Four quadcopter arms meet at a hub, and this part closes their clamp from below. With the hub's centre as datum and x to the nose, eight M3 screws pass through it at (±15.25, ±15.25) and (±26.2, ±10.5), two for each arm. The arms leave at 49.5 degrees to x. Four screw heads of 4 mm diameter at (±10, ±10) must stay reachable from below. The arms' undersides are 4.5 mm above the ground, and the M3 heads under this part take 1.65 mm of that. When one motor lands hard, its arm root presses down here with about 700 N. The frame flies, so every gram counts. Yearly need: 300.

The 700 N arrives beside the screws, on a part that can't be thick: the ground and the screw heads leave 2.85 mm. Strong aluminium, 7075-T6, fits at 2 mm and keeps the heads 0.85 mm off the ground.

Only the material around and between the eight screws works, so the plate is a ring, 68 by 52 mm. Its window leaves 3.7 mm of metal between neighbouring arms, and clears the four inner screw heads by about 1 mm. The ring ties all four roots together, so the other screws still hold it when one arm is out.

The holes are 3.1 mm, close on M3, to limit how far a root can shift. The plate is routed from sheet and anodised. The window's inside corners have a 1.1 mm radius, and I expect them to yield first in a hard crash.

The model, in FreeCAD:

```python
"""Lower plate."""

import math

import FreeCAD as App
import Part
from FreeCAD import Vector

LOWER_T = 2
FRONT_POST = (26.2, 10.5)
REAR_POST = (-FRONT_POST[0], FRONT_POST[1])
STACK_LARGE = 30.5
M3_CLOSE = 3.1
INNER_R = 1.1  # inside corners of arms and plates, for a 2 mm cutter
BLEND_R, BLEND_ANGLE = 9, 30  # hollow bends of an edge that turn by less than this angle
LOWER_EDGE = [(5, 23), (13, 26), (28.4, 18.2), (34, 11.5)]
LOWER_END = [(28.5, 6)]
LOWER_WINDOW = [(11, 19.3), (12, 12.3), (21.5, 9), (24.8, 4.5)]  # it leaves a ring through the eight hub screws, and the stack screws in reach


def flipped(points):
    """The same points on the right side."""
    return [(x, -y) for x, y in points]


def backward(points):
    """The same points behind the centre, in the opposite order."""
    return [(-x, y) for x, y in reversed(points)]


def whole(half):
    """A left half outline, drawn toward +X, closed by its mirror image; counter-clockwise."""
    return flipped(half) + list(reversed(half))


def pairs(*places):
    return [(x, side * y) for x, y in places for side in (1, -1)]


def square(pitch, x=0):
    return pairs((x + pitch / 2, pitch / 2), (x - pitch / 2, pitch / 2))


def corners(points):
    """Each corner of an outline, with the unit vectors that lead into it and out of it."""
    v = [Vector(x, y, 0) for x, y in points]
    return [(b, (b - a).normalize(), (c - b).normalize()) for a, b, c in zip(v[-1:] + v, v, v[1:] + v[:1])]


def routed(points, opening=False):
    """A counter-clockwise outline as a cutter leaves it: round where the sheet has an inside corner."""
    bends = []
    for p, come, go in corners(points):
        turn = come.getAngle(go)
        if (come.cross(go).z > 0) == opening:
            r = BLEND_R if math.degrees(turn) < BLEND_ANGLE else INNER_R
            setback = r * math.tan(turn / 2)
            inward = (go - come).normalize()
            middle = p + inward * (r / math.cos(turn / 2) - r)
            bends.append([p - come * setback, middle, p + go * setback])
        else:
            bends.append([p])

    edges = []
    for bend, following in zip(bends, bends[1:] + bends[:1]):
        if len(bend) == 3:
            edges.append(Part.Arc(*bend).toShape())
        edges.append(Part.LineSegment(bend[-1], following[0]).toShape())
    return Part.Face(Part.Wire(edges))


HUB_POSTS = pairs(FRONT_POST, REAR_POST)

half = LOWER_EDGE + LOWER_END
plate = routed(whole(backward(half) + half)).extrude(Vector(0, 0, LOWER_T))
window = routed(whole(backward(LOWER_WINDOW) + LOWER_WINDOW), opening=True).extrude(Vector(0, 0, LOWER_T))
plate = plate.cut(window)
for x, y in square(STACK_LARGE) + HUB_POSTS:
    plate = plate.cut(Part.makeCylinder(M3_CLOSE / 2, LOWER_T, Vector(x, y, 0)))

result = plate
Part.show(result)
```
